A piezo valve is set by turning a nut on its stem until gas just starts to flow, to about 0.01 mm. That setting must then stay for years. Please design the part that keeps it.

The stem is a tube, 14 mm outside and 11.8 inside, with an outside thread M14 x 0.5. Below the setting nut, 7 mm of that thread is free, and the nut's lower face is flat. The stem is held with a spanner on flats further down, so this part needs a spanner too. A circuit board stands close by, so it must turn within a 20 mm circle. The stack pushes the setting nut with about 190 N. The place is dry, at 5 to 50 °C. One per valve, 3,000 a year.

Jamming a second nut against the first takes up the thread's play and needs no glue, so the valve can be set again at recalibration.

The thread follows the stem: M14 x 0.5. With a tube wall of only 1.1 mm, a coarse M14 thread would cut right through. At 5 mm high the nut has ten turns of thread, far more than 190 N and the jamming load need, and leaves 2 mm of free thread to back it off.

A hexagon of 16 across flats leaves 1 mm of wall outside the thread. Its corners reach about 18.5 mm, inside the 20 mm circle. They are turned off at both ends, so either face can bear on the setting nut.

It is turned from 303 hexagon bar, which brings the flats with it and cuts a clean fine thread, then passivated.

The part in OpenSCAD (millimetres):

```openscad
// Locknut.

$fn = 96;

STEM_D = 14;
NUT_AF = 16;
LOCKNUT_H = 5;

eps = 0.01;

// A hexagon with its corners turned off at both ends.
module hexagon(flats, height) {
    r = flats / 2;
    intersection() {
        linear_extrude(height)
            circle(r / cos(30), $fn = 6);
        rotate_extrude()
            polygon([
                [0, 0],
                [r - 0.2, 0],
                [r + 1.3, 0.8],
                [r + 1.3, height - 0.8],
                [r - 0.2, height],
                [0, height]
            ]);
    }
}

difference() {
    hexagon(NUT_AF, LOCKNUT_H);
    translate([0, 0, -eps])
        cylinder(h = LOCKNUT_H + 2 * eps, d = STEM_D);
}
```
